Needed: a tyre for the driven wheels of a small indoor robot, 10,000 a year.

- Rim, measured from its middle plane: a bed 59.2 mm across out to 5.5 mm each side, falling by 1 degree, then steps of 57 mm across out to 7.5 mm.
- Outside diameter 65 mm before fitting, as the axle height is set by it.
- Load 6 N, torque up to 0.06 N m, on smooth floors and table tops.
- It must stay on the rim without glue, and go on by hand.
- It should mark neither floor nor table.

Natural rubber grips smooth floors and stretches easily, so the tyre can hold itself on. I mould the inside 1.2 mm under the rim: 58 mm on the bed and 55.8 mm at the lips, a stretch of 2 %.

With a modulus of about 2 MPa and 50 mm² of section, the hoop pull is 2 N. That presses on the rim with 2π x 2 = 12.6 N. At a friction of 0.5 and 29.6 mm radius it holds 0.19 N m, three times the motor's torque. The 2 mm lips drop over the rim's steps and stop it walking off sideways.

The tread is 15 mm wide, with a centre groove, thirty shallow pockets on each shoulder and slanted cuts between them. The press mould's halves meet in the centre groove, so the flash line stays off the floor. The soft lips strip off the plugs. Marking has to be tested with the chosen compound.

The part in FreeCAD (millimetres):

```python
"""Tyre."""

import math
import FreeCAD as App
import Part
from FreeCAD import Vector

DRAFT = 1
SLOPE = math.tan(math.radians(DRAFT))
TYRE_D = 65
WHEEL_W = 15
RIM_D = 57
BED_D = 59.2
LIP_W = 2
TYRE_STRETCH = 1.2  # the tyre is moulded 2% under the rim, and drawn so; stretched on, its tread stands 0.5 further out
BLOCKS, BLOCK_W, BLOCK_FROM, BLOCK_DEEP = 30, 3.7, 3.9, 0.6
SIPE_W, SIPE_FROM, SIPE_DEEP, SIPE_SLANT = 1.1, 1.5, 0.9, 8
CENTRE_GROOVE, FINE_GROOVE, FINE_GROOVE_AT, GROOVE_DEEP = 1.3, 0.5, 2.7, 0.6
SHOULDER_DROP, SHOULDER_R = 1, 0.8


def polar(radius, angle, along=0.0):
    """The point at radius on the ray at angle, moved to the left of the ray by along."""
    c, s = math.cos(math.radians(angle)), math.sin(math.radians(angle))
    return radius * c - along * s, radius * s + along * c


BED_FALL = (WHEEL_W / 2 - LIP_W) * SLOPE


def make_tyre():
    """Its middle plane is z = 0."""
    half, tread, bed, rim = WHEEL_W / 2, TYRE_D / 2, (BED_D - TYRE_STRETCH) / 2, (RIM_D - TYRE_STRETCH) / 2
    origin, axis = Vector(0, 0, 0), Vector(0, 0, 1)
    lean = math.atan(SHOULDER_DROP / (half - FINE_GROOVE_AT))
    c, s = math.cos(lean), math.sin(lean)
    shoulder = App.Placement(Vector(tread, 0, FINE_GROOVE_AT),
                             App.Rotation(Vector(0, 1, 0), Vector(-s, 0, c), Vector(c, 0, s), "ZXY"))

    block = Part.makeBox(BLOCK_W, half, 2, Vector(-BLOCK_W / 2, BLOCK_FROM - FINE_GROOVE_AT, -BLOCK_DEEP))
    block = block.makeFillet(0.5, [e for e in block.Edges if e.BoundBox.ZLength > 1])
    block = block.transformed(shoulder.toMatrix())

    # the sipe lies in the block, on a plane turned by half a pitch
    turned = App.Placement(shoulder.Base, App.Rotation(axis, 180 / BLOCKS) * shoulder.Rotation)
    across, up = polar(tread, 180 / BLOCKS)
    across -= tread
    skew = math.tan(math.radians(SIPE_SLANT))
    points = [Vector(across + side * SIPE_W / 2 + skew * (z - half / 2 - 1), up + z - FINE_GROOVE_AT, -SIPE_DEEP)
              for side, z in ((-1, SIPE_FROM), (1, SIPE_FROM), (1, half + 1), (-1, half + 1))]
    sipe = Part.Face(Part.makePolygon(points + points[:1])).extrude(Vector(0, 0, 2))
    sipe = sipe.transformed(turned.toMatrix())

    pattern = block.fuse(sipe)
    patterns = [pattern, pattern.mirror(origin, axis)]

    groove_top = FINE_GROOVE_AT + FINE_GROOVE / 2
    upper = [
        (tread - GROOVE_DEEP, CENTRE_GROOVE / 2),
        (tread, CENTRE_GROOVE / 2),
        (tread, FINE_GROOVE_AT - FINE_GROOVE / 2),
        (tread - GROOVE_DEEP / 2, FINE_GROOVE_AT - FINE_GROOVE / 2),
        (tread - GROOVE_DEEP / 2, groove_top),
        (tread - FINE_GROOVE / 2 * math.tan(lean), groove_top),
        (tread - SHOULDER_DROP, half),
        (rim, half),
        (rim, half - LIP_W),
        (bed - BED_FALL, half - LIP_W),
    ]
    outline = upper + [(bed, 0)] + [(x, -z) for x, z in reversed(upper)]
    points = [Vector(x, 0, z) for x, z in outline]
    section = Part.Face(Part.makePolygon(points + points[:1]))
    # the seam of the round faces runs through a sipe, so that it splits no shoulder
    section = section.rotated(origin, axis, 90 / BLOCKS - 1)
    tyre = section.revolve(origin, axis, 360)
    tyre = tyre.makeFillet(SHOULDER_R, [e for e in tyre.Edges if isinstance(e.Curve, Part.Circle)
                                        and abs(e.Curve.Radius - (tread - SHOULDER_DROP)) < 1e-4])

    return tyre.cut([p.rotated(origin, axis, (90 + 360 * i) / BLOCKS) for i in range(BLOCKS) for p in patterns])


result = make_tyre()
Part.show(result)
```
